- What it does: carries a swivel caster at the rear end of a leg, on a standing aid for indoor use.
- The leg below is 30 mm wide, with a flat top face. Its end is undercut at 45°, sloping down and forward. Take the rear end of that top face as datum.
- The caster's swivel axis stands 100 mm behind the datum, on the leg's centreline. A round threaded boss, 18 mm in diameter, holds its stem and passes right through this part.
- The caster turns all the way round. Its brake pedal sweeps a radius of 94 mm, with its top 4 mm below the level of the leg's top face.
- 700 N comes up through the wheels, which trail 27 mm from the swivel axis.
- The ends should not catch clothing or feet. Steel caps, 2 mm thick and made separately, are welded over both.
- Two per machine, 600 a year.

The pedal sweeps just under the leg's top level, so this part lies on top of the leg and reaches out over the caster, with 4 mm between them.

A 30 × 30 × 3 square tube of S355 matches the leg's width. With the wheels trailing, the load acts 127 mm behind the leg's end: 700 N × 127 mm = 89 N m, about 38 MPa.

The tube is 244 mm long on its centreline. Its underside overlaps the leg by 107 mm, which gives long welds down both sides. The front end is sawn at 45°, so it rises from the leg as a slope and not as an upright step. The rear end is square. Both are open until their caps are welded on.

An 18.25 mm hole goes through the upper and lower walls at the swivel axis. The boss slips in with 0.25 of play and can be welded to both walls, so they share the caster's tilting moment.

The model, in CadQuery:

```python
"""Leg top.

The origin lies on the tube's centreline at the sawn front end, 92 in front of the datum and 15 above the leg's top face; y is up, z runs to the rear.
CASTER_Y, NOSE_Y and LEG_END are measured to the rear from the machine's drive axle.
"""

import cadquery as cq

CASTER_Y = 866
LEG_W = 30
LEG_WALL = 3
NOSE_Y = 674
LEG_END = 918
BOSS_D = 18


def box_section(w, h, wall, corner=None):
    corner = corner or 2 * wall
    return (
        cq.Sketch()
        .rect(w, h)
        .vertices()
        .fillet(corner)
        .reset()
        .face(
            cq.Sketch().rect(w - 2 * wall, h - 2 * wall).vertices().fillet(corner - wall),
            mode="s",
        )
    )


length = LEG_END - NOSE_Y

# 45 degree saw cut across the front end
saw_cut = (
    cq.Workplane("YZ")
    .polyline([(-2 * LEG_W, -2 * LEG_W), (2 * LEG_W, 2 * LEG_W), (2 * LEG_W, -2 * LEG_W)])
    .close()
    .extrude(LEG_W, both=True)
)

boss_hole = (
    cq.Workplane("XZ", origin=(0, 0, CASTER_Y - NOSE_Y))
    .circle((BOSS_D + 0.25) / 2)
    .extrude(LEG_W, both=True)
)

result = (
    cq.Workplane("XY", origin=(0, 0, -LEG_W))
    .placeSketch(box_section(LEG_W, LEG_W, LEG_WALL))
    .extrude(length + LEG_W)
    .cut(saw_cut)
    .cut(boss_hole)
)
```
